A brushed motor in a small servo drives the gear train through this pinion.
- Shaft: steel, 1.5 mm, knurled. Measured from the motor's front face, the motor's nose ends at 1.2 mm and the shaft at 4.0.
- Driven wheel: steel, 51 teeth, module 0.3, shift -0.4, its axis 9.15 mm away, between 2.7 and 3.7 from the same face.
- The pinion turns in a blind plastic chamber, at least 4.45 mm across, which ends at 4.3.
- 6 mN m at stall, and 17,200 rpm running free, both at 6 V.
- It must never slip on the shaft.
- We need 500,000 a year.

At module 0.3 the centre distance holds 61 teeth, so the pinion gets ten. With a profile shift of 0.4 they come out almost free of undercut. Their tips measure 3.84 mm, and about 0.3 mm stays free all round in the chamber.

The teeth hardly feel the load: 6 mN m at a 1.5 mm radius is 4 N. Grip on the shaft matters more. The wheel needs only 1.0 mm of face, but I make the pinion 2.5 mm long, from just above the motor's nose to the shaft's end, so that it holds along all of it. The bore of 1.45 presses 0.05 mm tight over the knurl, with about 0.5 mm of metal left under the tooth roots.

Brass gives a little over the knurl and runs well against the steel wheel. It is turned and hobbed from bar. The motor end of the bore is countersunk to start it on the shaft.

The part in CadQuery (millimetres):

```python
"""Motor pinion. z = 0 is its motor end, 1.5 mm from the motor's front face; z runs toward the shaft's end."""

import math
import cadquery as cq

PRESSURE_ANGLE, BACKLASH = 20, 0.02
MOTOR_PINION = (0.3, 10, 0.4)
BREAK = 0.15
MOTOR_PINION_L = 2.5
MOTOR_PINION_BORE = 1.45


def polar(radius, angle):
    return radius * math.cos(angle), radius * math.sin(angle)


def tip_d(gear):
    module, teeth, shift = gear
    return module * (teeth + 2 + 2 * shift)


def root_d(gear):
    module, teeth, shift = gear
    return module * (teeth - 2.5 + 2 * shift)


def tooth_gap(gear, length):
    """What the hob takes from a blank between two involute teeth, the gap on +x."""
    module, teeth, shift = gear
    alpha = math.radians(PRESSURE_ANGLE)
    base, root, rim = module * teeth / 2 * math.cos(alpha), root_d(gear) / 2, tip_d(gear) / 2 + 0.02
    involute = lambda a: math.tan(a) - a
    half_gap = lambda r: (math.pi / 2 - 2 * shift * math.tan(alpha) + BACKLASH / module) / teeth - involute(alpha) + involute(math.acos(min(base / r, 1)))
    foot = root + 0.35 * module  # where the flank runs into the root's fillet
    radii = [foot + (rim - foot) * f for f in (0, 0.15, 0.35, 0.65, 1)]
    right, left = [[polar(r, side * half_gap(r)) for r in radii] for side in (-1, 1)]
    tangents = [cq.Vector(x, 0.15, 0).normalized() * 1.4 for x in (-1, 1)]
    return (
        cq.Workplane("XY")
        .moveTo(*right[0])
        .spline([right[0], (root, 0), left[0]], tangents=tangents, scale=False)
        .spline(left)
        .threePointArc((rim, 0), right[-1])
        .spline(right[::-1])
        .close()
        .extrude(length)
    )


def half_section(points):
    """The half section of a round piece, from (diameter, z) corners."""
    return cq.Workplane("XZ").polyline([(d / 2, z) for d, z in points]).close()


def rim(gear, low, high):
    """The corners of a gear blank's rim, upward, with both edges broken."""
    d = tip_d(gear)
    return [(d - 2 * BREAK, low), (d, low + BREAK), (d, high - BREAK), (d - 2 * BREAK, high)]


pinion = half_section([(MOTOR_PINION_BORE, BREAK), (MOTOR_PINION_BORE + 2 * BREAK, 0), *rim(MOTOR_PINION, 0, MOTOR_PINION_L), (MOTOR_PINION_BORE, MOTOR_PINION_L)]).revolve(360, (0, 0, 0), (0, 1, 0))

gap = tooth_gap(MOTOR_PINION, MOTOR_PINION_L)
teeth = MOTOR_PINION[1]
for k in range(teeth):
    pinion = pinion.cut(gap.rotate((0, 0, 0), (0, 0, 1), (k + 0.5) * 360 / teeth))

result = pinion
```
